This bracket joins a ball nut to the slide that carries a punch press's sheet clamps, and holds two shock absorbers. The slide's flat back lies 120 mm in front of the screw's axis, and a dovetail on its other side bars screws from 16 to 53 mm below the axis; the nut's body is 75 x 130 mm, with eight M8 holes in its motor-end flange on a 93 mm circle, 15° and 45° off the vertical. It runs in an oily channel with 66 mm above and below the axis and 70 mm behind it, and the absorbers (M25 x 1.5, reaching 85 mm in from the ends of the nut's body) meet stops 62 mm in front of the axis, 40 mm above it toward the motor and 40 mm below it the other way, with 17 kN (420 J / 25 mm); 40 a year.

One block of C45 takes the nut, both absorbers and the screws from the slide, so the force of a stop goes straight into the slide and not through the ball nut. It is milled to 178 x 130 x 122 mm, which leaves 5 mm above and below and 12 mm behind.

The 75 mm bore is roughed from both ends but finished from one, so it is straight over its 130 mm.

Each absorber needs 85 mm of depth. Two on one line would need 170 mm, so they lie on separate lines. Each has 50 mm of thread, and its hole runs on through the block at 26 mm.

Four M10 screws enter at the axis and 42 mm above it, clear of the dovetail. A stop acts 58 mm from the slide's face; with the screws 90 mm apart, that pulls each with about 17 kN x 58 / 90 / 2 = 5.5 kN.

The screws alone can slip under a stop. The lower stop also pushes along the slide's face, 61 mm below the middle of the four screws: 17 / 4 = 4.3 kN on each, and 17 x 61 / (4 x 50) = 5.2 kN from the twist, together about 8 kN on the worst. Friction holds about 30 kN x 0.15 = 4.5 kN at each screw of class 8.8, and 7.5 kN in class 12.9. So two hardened dowels 10 x 40 go through the 24 mm slide and 16 mm into the block, 21 mm above the axis and 90 mm apart, midway between the upper and lower screws. Their holes are reamed through the slide and into the block together, once the nut is aligned; the slide's designer is asked for its two, 10 mm and right through. In the block they end 21 mm deep, so the dowels are tapped for a puller. Each dowel takes up to 14 kN, or 180 MPa in shear, which hardened steel carries easily.

CAD program (FreeCAD, mm):

```python
"""Nut bracket, in the machine's coordinates: x runs from the slide toward the back, y toward the motor, z up.

The screw's axis lies at x = 1530, z = 1108; the nut's flange bears on the face at y = -1267.
"""

import math
import FreeCAD as App
import Part
from FreeCAD import Vector

LEFT = Vector(-1, 0, 0)
FAR = Vector(0, 1, 0)
SIDES = (-1, 1)
RUN = 0.05
RAIL_30_TOP = 45
BEAM_X = (1455, 1620)
BEAM_WEB_T = 20
BEAM_GAP = (1042, 1174)
BEAM_MID_Z = sum(BEAM_GAP) / 2
SLIDE_BACK = BEAM_X[0] - RAIL_30_TOP
SLIDE_X = SLIDE_BACK - 24
X_AXIS_BASE = 70
X_AXIS_NUT = 75
X_AXIS_NUT_L = 130
X_AXIS_NUT_CIRCLE = 93
X_NUT_Y = -1267
X_ABSORBER_D = 25
ABSORBER_THREAD_L = 50
X_STOP_X = 1468
X_STOP_Z = 40
X_SCREW_X = BEAM_X[1] - BEAM_WEB_T - X_AXIS_BASE
PITCH = {8: 1.25, 10: 1.5}
DOWEL = (10, 40)  # hardened, tapped for a puller


def polar(r, angle):
    return r * math.cos(math.radians(angle)), r * math.sin(math.radians(angle))


def row(count, pitch, middle=0):
    return [middle + pitch * (k - (count - 1) / 2) for k in range(count)]


def about(middle, size):
    return middle - size / 2, middle + size / 2


def block(x, y, z):
    return Part.makeBox(x[1] - x[0], y[1] - y[0], z[1] - z[0], Vector(x[0], y[0], z[0]))


def hung(d, length, point, way):
    """A cylinder whose top is at point and faces along way."""
    return Part.makeCylinder(d / 2, length, point, way * -1)


def tap(d, length, way, points):
    """Tapped holes, three pitches deeper than their screws reach."""
    return [hung(d, length + math.ceil(3.1 * PITCH[d]), p, way) for p in points]


nut_bolts = []
for t in (0, 180):
    for k in row(4, 30):
        dz, dx = polar(X_AXIS_NUT_CIRCLE / 2, t + k)
        nut_bolts.append(Vector(X_SCREW_X + dx, X_NUT_Y + 14, BEAM_MID_Z + dz))

NUT_BRACKET_BOLTS = [Vector(SLIDE_X + 11, X_NUT_Y - X_AXIS_NUT_L / 2 + v, z) for v in row(2, 90) for z in (1108, 1150)]
NUT_BRACKET_DOWELS = [Vector(SLIDE_X, X_NUT_Y - X_AXIS_NUT_L / 2 + v, 1129) for v in row(2, 90)]

y = (X_NUT_Y - X_AXIS_NUT_L, X_NUT_Y)
body = block((SLIDE_BACK, X_SCREW_X + 58), y, about(BEAM_MID_Z, 122))

cuts = [Part.makeCylinder((X_AXIS_NUT + RUN) / 2, X_AXIS_NUT_L, Vector(X_SCREW_X, y[0], BEAM_MID_Z), FAR)]
cuts += tap(10, 35, LEFT, NUT_BRACKET_BOLTS)
cuts += [hung(DOWEL[0], DOWEL[1] + 5, p, LEFT) for p in NUT_BRACKET_DOWELS]  # reamed together with the slide, once the nut is aligned
cuts += tap(8, 30, FAR, nut_bolts)
for s in SIDES:
    way = FAR * s
    point = Vector(X_STOP_X, X_NUT_Y - X_AXIS_NUT_L * (s < 0), BEAM_MID_Z + s * X_STOP_Z)
    cuts.append(hung(X_ABSORBER_D, X_AXIS_NUT_L, point, way))  # M25 x 1.5
    cuts.append(hung(X_ABSORBER_D + 1, X_AXIS_NUT_L, point - way * ABSORBER_THREAD_L, way))

for c in cuts:
    body = body.cut(c)

result = body.removeSplitter()
Part.show(result)
```
